This is the conductor of a four-pole induction rotor: it fills the slots of a finished sheet stack and joins them at both ends.

- Stack: 124 mm in diameter, 290 mm long, twisted by 10 degrees over its length.
- 28 slots, each a pear between a 3.4 mm radius centred 57.3 mm from the axis and a 2.1 mm radius centred at 46 mm, with a 2.6 mm mouth to the surface. Section: about 91 mm².
- Fourteen 9 mm air holes on a 66 mm circle must stay open.
- The stator winding, with its insulation, begins at radius 63.4 mm.
- Torque is 125 N m continuous and 500 N m peak; speed reaches 6500 rpm.
- The ends need a place for balancing weights.
- Electrical resistance should be low, as its loss heats the motor.
- 1,000 a year.

Twisted slots rule out pushing in straight bars, so bars and end rings are die cast in one shot, with the stack as an insert in the die.

Each ring spans radius 39 to 61 mm. That clears the air holes, which end at 37.5 mm, by 1.5 mm and the winding's insulation by 2.4 mm. It is 22 mm long, with a groove 16 mm deep for balancing weights.

With 28 bars and four poles the ring carries 1 / (2 sin 12.9°) = 2.25 times a bar's current. Its section beside the groove is about 284 mm², 3.1 times a bar's, so the ring runs cooler than the bars. At 6500 rpm its rim moves at 41.5 m/s, and the hoop stress is only 2700 x 41.5² = 4.7 MPa.

The metal is aluminium of 99.7% purity, the usual one for cast rotors. A380 fills long, thin bars well, but its resistance is about 2.5 times that of pure aluminium, and at the same torque so is the heat in the cage. That would miss the need for low resistance. The purer metal fills such bars too, and bears 4.7 MPa easily.

CAD program (build123d, mm):

```python
"""Cage. Bars and end rings, cast in one into the skewed stack, of 99.7% aluminium for its low resistance."""

from math import asin, cos, degrees, radians, sin
from build123d import *

CAST_R = 2  # in the corners of cast hollows
CORE_L = 290
STATOR_BORE = 125
AIR_GAP = 0.5
ROTOR_SLOTS = 28
SKEW = 10
ROTOR_D = STATOR_BORE - 2 * AIR_GAP
BAR_TOP, BAR_FOOT, BAR_MOUTH = (57.3, 3.4), (46, 2.1), 2.6  # centre and radius of the slot's two rounds
RING_IN, RING_OUT, RING_L, RING_WALL, RING_FLOOR = 39, 61, 22, 5.6, 6


def polar(r, angle):
    return r * cos(radians(angle)), r * sin(radians(angle))


def rotor_slot(inset=0.0, reach=ROTOR_D / 2 + 2):
    """A pear-shaped slot on +x."""
    (top, big), (foot, small) = BAR_TOP, BAR_FOOT
    lean = 90 + degrees(asin((big - small) / (top - foot)))
    (ax, ay), (bx, by) = polar(big - inset, lean), polar(small - inset, lean)
    with BuildSketch() as slot:
        with BuildLine():
            Line((foot + bx, by), (top + ax, ay))
            ThreePointArc((top + ax, ay), (top + big - inset, 0), (top + ax, -ay))
            Line((top + ax, -ay), (foot + bx, -by))
            ThreePointArc((foot + bx, -by), (foot - small + inset, 0), (foot + bx, by))
        make_face()
        with Locations(((top + reach) / 2, 0)):
            Rectangle(reach - top, BAR_MOUTH - 2 * inset)
    return slot.sketch


def end_ring():
    """On z = 0; its groove takes the balancing weights."""
    inner, outer = RING_IN + RING_WALL, RING_OUT - RING_WALL
    with BuildPart() as ring:
        with BuildSketch(Plane.XZ) as section:
            Polygon((RING_IN, 0), (RING_OUT, 0), (RING_OUT - 0.6, RING_L), (outer + 1, RING_L), (outer, RING_FLOOR), (inner, RING_FLOOR), (inner - 1, RING_L), (RING_IN + 0.6, RING_L), align=None)
            fillet(section.vertices().group_by(Axis.Y)[1], CAST_R)
        revolve(axis=Axis.Z)
    return ring.part


def skewed(face):
    return Solid.make_loft([Pos(0, 0, CORE_L * part) * Rot(0, 0, SKEW * part) * face.outer_wire() for part in (0, 0.25, 0.5, 0.75, 1)], ruled=True)


def cage_bars():
    bar = skewed(rotor_slot(0.02, ROTOR_D / 2 - 0.05).face())
    return [bar.rotate(Axis.Z, 360 * i / ROTOR_SLOTS) for i in range(ROTOR_SLOTS)]


with BuildPart() as cage:
    add([*cage_bars(), end_ring().mirror(Plane.XY), Pos(0, 0, CORE_L) * end_ring()])

result = cage.part
```
